- This part stiffens the back of a powered exoskeleton. It leads the torque of both hip drives from the pelvic frame up into a thin back plate, against which the wearer's trunk leans.
- Heights are measured from the hip axis, widths from the machine's middle.
- Pelvic frame: a flat saddle face from 62 to 116 mm high and 76 mm wide, with M6 threads at ±28 mm, at heights of 72 and 104 mm. The screws come from the front, through the back plate.
- Back plate: 3 mm aluminium, 200 mm wide, up to 349 mm high. It can take countersunk screws from its front wherever you want them.
- Circuit boards stand 13 mm behind the plate from about 175 mm upward.
- Load: 286 N·m, bending the plate backward or forward at the saddle.
- 60 a year.

The load is plain bending across a flat plate, so thickness decides. At the upper row of M6 holes, 76 mm of width less two 6.6 mm holes leaves 62.8 mm. With 8 mm of thickness the stress is 286,000 / (62.8 × 8² / 6) = 427 MPa. 7075-T6 bears that, at about 500 MPa yield; 6 mm would see 760 MPa and bend. The 8 mm also leaves 5 mm to the boards.

The outline keeps the saddle's full 76 mm up to 130 mm. Above that the bending falls with height, and the spine tapers to 36 mm at 300 mm, which saves weight. Six M4 threads follow the taper in three pairs and spread the load into the thin plate. The blank is laser-cut flat, then drilled and tapped.

CAD program (CadQuery, mm):

```python
"""Back spine. Carries the torque of both hips from the saddle up the back plate."""

import cadquery as cq

CLEAR = {2.5: 2.9, 3: 3.4, 4: 4.5, 5: 5.5, 6: 6.6}
SADDLE_HALF = 38
SPINE, SPINE_T = [(SADDLE_HALF, 61), (SADDLE_HALF, 130), (18, 300)], 8  # half widths at heights
SPINE_SCREWS = [(side * y, z) for y, z in ((24, 150), (17, 220), (10, 288)) for side in (-1, 1)]
SADDLE_SCREWS = [(y, z) for y in (-28, 28) for z in (72, 104)]
PLATE_X = -160
PLATE_T = 3

spine = (
    cq.Workplane("YZ", origin=(PLATE_X - PLATE_T, 0, 0))
    .polyline([*SPINE, *((-y, z) for y, z in reversed(SPINE))])
    .close()
    .extrude(-SPINE_T)
    .edges("|X")
    .fillet(5)
    .faces(">X")
    .workplane(origin=(0, 0, 0))
    .pushPoints(SADDLE_SCREWS)
    .hole(CLEAR[6])
    .pushPoints(SPINE_SCREWS)
    .hole(4)
)

result = spine
```
